- Fixed axle of a double belt pulley inside a robot arm.
- Datum: top face of a 6 mm steel plate with an M6 thread right through it. Under the thread, 9 mm are free below the plate.
- Clamped stack on the plate, 32 mm high: foot ring (Ø17 on the plate, 3 high), bearing 6800, 19 mm spacer, bearing 6800. The bearings have 10 mm bores, and their inner rings are Ø12.8.
- The pulley turns with the outer rings; its top is level with the stack.
- Belt pulls: 252 N at z 11, and 85 N the opposite way at z 26.
- A neighbouring motor is tensioned by a screw that pushes on the axle at z 51.5 with 85 N, in the direction of the 252 N.
- Another pulley turns above z 62.
- Tightened from above with a spanner. 1,200 a year.

One shoulder bolt can be axle, clamp and abutment. I turn it from 14 mm hexagon bar in C45 and leave the hexagon as its head.

Together the three side loads give 252 × 11 + 85 × 51.5 − 85 × 26 = 4.9 N m at the plate. The Ø4.6 relief above the thread would see over 500 MPa if it took that alone. Tightened, the bolt presses the stack onto its Ø17 foot, and the foot takes the moment.

The journal is turned to 9.995 mm for the bearing bores. Under the head a collar Ø12.5 × 1 bears on the inner ring only and holds the hexagon clear of the turning pulley.

Above the head a Ø10 nose runs up to z 53.5, 2 mm past the tension screw's axis and well below the next pulley. The finish is blackened.

The part in CadQuery (millimetres):

```python
"""Idler spindle. A shoulder bolt: it clamps foot, inner rings and spacer to the idler plate."""

import math

import cadquery as cq

DECK = 15
S3M = dict(pitch=3, cord=0.38, back=1.1, groove=1.95, depth=1.11, corner=0.3)
J4_FIRST = dict(S3M, small=22, large=88, length=318, width=10, face=12, level=41)  # 48 N a span, 91 N of pull; 7.7 teeth in mesh
RIM_RING, PULLEY_GAP = 1.5, 1  # thickness of a pulley's flange, and its gap under the motor plate, set with a feeler gauge
BEARING_BORE = 10
BEARING_WIDTH = 5
JOURNAL_D = BEARING_BORE - 0.005  # g6
IDLER_PLATE = 6
SPINDLE_SHOULDER_D = 12.5
SPINDLE_SHOULDER = 3
SPINDLE_FLATS, SPINDLE_HEAD, SPINDLE_THREAD, SPINDLE_RELIEF = 14, 5, 6, (4.6, 2)
BEARING_LEVELS = (DECK + IDLER_PLATE + SPINDLE_SHOULDER, J4_FIRST["level"] + J4_FIRST["face"] - BEARING_WIDTH)
SPACER_LENGTH = BEARING_LEVELS[1] - BEARING_LEVELS[0] - BEARING_WIDTH
TAB_HOLE = 17
J4_PLATE_LEVEL = J4_FIRST["level"] + J4_FIRST["face"] + RIM_RING + PULLEY_GAP
SPINDLE_NOSE_D, SPINDLE_TOP = 10, J4_PLATE_LEVEL + TAB_HOLE + 2  # the J4 motor's tension screw bears on it

SPINDLE_GRIP = SPINDLE_SHOULDER + SPACER_LENGTH + 2 * BEARING_WIDTH
SPINDLE_END = SPINDLE_TOP - DECK - IDLER_PLATE


def spindle_profile():
    """From the thread's tip to the head; z = 0 lies on the idler plate."""
    thread, journal, collar, (relief_d, relief) = SPINDLE_THREAD / 2, JOURNAL_D / 2, SPINDLE_SHOULDER_D / 2, SPINDLE_RELIEF
    return [
        (thread - 0.6, -IDLER_PLATE - 0.6),
        (thread, -IDLER_PLATE),
        (thread, 0),
        (relief_d / 2, 0),
        (relief_d / 2, relief),
        (journal - 0.3, relief),
        (journal, relief + 0.3),
        (journal, SPINDLE_GRIP),
        (collar, SPINDLE_GRIP),
        (collar, SPINDLE_GRIP + 1),
    ]


profile = spindle_profile()
shank = (
    cq.Workplane("XZ")
    .polyline([(0, profile[0][1]), *profile, (0, profile[-1][1])])
    .close()
    .revolve(360, (0, 0), (0, 1))
)
head_plane = cq.Workplane("XY", origin=(0, 0, SPINDLE_GRIP + 1))
# A hexagon across flats, corners on x.
head = head_plane.polygon(6, SPINDLE_FLATS / math.cos(math.pi / 6)).extrude(SPINDLE_HEAD)
nose = head_plane.circle(SPINDLE_NOSE_D / 2).extrude(SPINDLE_END - SPINDLE_GRIP - 1)

result = shank.union(head).union(nose)
```
